Line crews connect a conductor of 5 to 14 mm, or a flat M10 lug, to this terminal at the hinge of a 200 A outdoor fuse cutout. It lies on a flat copper contact 30 mm wide under the 16 mm head of an M10 bolt, and from that bolt's axis it must bring the connection out parallel to the bolt, away from the insulator. The conductor is held by an M10 carriage bolt, with a square neck 10 mm wide and 3.6 mm long, and a keeper 22 mm long whose grooves run 13 mm to one side of the carriage bolt for the thick sizes and 10.5 mm to the other for the thin, with tabs 44 mm apart that straddle the terminal; the conductor may pull with 200 N in any direction, and the yearly need is 20,000.

A bent strip does this job: a foot under the hinge bolt and a leg for the clamp. I stamp it from half-hard copper and tin it against weather and the various metals of conductors.

The section is 30 x 5 mm, so 200 A / 150 mm² = 1.3 A/mm². A 200 N pull at the leg's end, 60.5 mm above the foot's mid-plane, gives 200 x 60.5 / 125 mm³ = 97 MPa beside the bolt head, which half-hard copper stands.

The 5 mm also hides the carriage bolt's 3.6 mm neck. With the keeper off, a lug therefore lies flat on the copper. The 11 mm square hole keeps that bolt from turning.

Around this hole the leg widens to 42 mm. A 14 mm conductor centred 13 mm out reaches 20 mm from the middle, so it still lies wholly on copper, and the keeper's tabs pass with 1 mm to spare each side.

The bend has an inside radius of 5 mm, one thickness. The foot stays flat to 9 mm from the bolt's axis, enough for its head.

CAD program (build123d, mm):

```python
"""Terminal."""

from build123d import *

BOLT_HOLE = 11
TERMINAL_T, TERMINAL_W, LEG_LENGTH, CLAMP_AT, CORNER = 5, 30, 63, 45, 3
TERMINAL_PATH = [(-14, TERMINAL_T / 2), (16.5, TERMINAL_T / 2), (16.5, LEG_LENGTH)]
CLAMP_W, CLAMP_L = 42, 24  # the flat that a conductor lies on
NECK_HOLE = 11


def rounded(*corners):
    """An outline from corners (x, y) or (x, y, radius)."""
    with BuildSketch() as outline:
        Polygon(*[c[:2] for c in corners], align=None)
        for x, y, radius in (c for c in corners if len(c) == 3):
            fillet(outline.vertices().sort_by_distance((x, y))[0], radius)
    face = outline.face()
    return face if face.normal_at().Z > 0 else -face


def both_sides(half):
    return half + [(x, -y, *radius) for x, y, *radius in reversed(half)]


def strip(path, radius, thickness, width, side=None):
    """A bent strip: its thickness lies to one side of the path, or astride it."""
    with BuildPart() as bent:
        with BuildSketch(Plane.XZ):
            with BuildLine():
                FilletPolyline(*path, radius=radius)
                if side:
                    offset(amount=thickness, side=side)
            make_face() if side else trace(line_width=thickness)
        extrude(amount=width / 2, both=True)
    return bent.part


CLAMP_PAD = [(CLAMP_AT - LEG_LENGTH, TERMINAL_W / 2), (-CLAMP_L / 2, CLAMP_W / 2, CORNER), (CLAMP_L / 2, CLAMP_W / 2, CORNER), (LEG_LENGTH - CLAMP_AT, TERMINAL_W / 2)]
TERMINAL_CLAMP = Pos(TERMINAL_PATH[1][0], 0, CLAMP_AT) * Rot(0, 90, 0)

with BuildPart() as terminal:
    add(strip(TERMINAL_PATH, 1.5 * TERMINAL_T, TERMINAL_T, TERMINAL_W))
    fillet(terminal.edges().filter_by(Axis.Z).group_by(Axis.X)[0], CORNER)
    with BuildSketch(Plane(TERMINAL_CLAMP)):
        add(rounded(*both_sides(CLAMP_PAD)))
    extrude(amount=TERMINAL_T / 2, both=True)
    Hole(BOLT_HOLE / 2)
    with Locations(TERMINAL_CLAMP):
        Box(NECK_HOLE, NECK_HOLE, TERMINAL_T, mode=Mode.SUBTRACT)

result = terminal.part
```
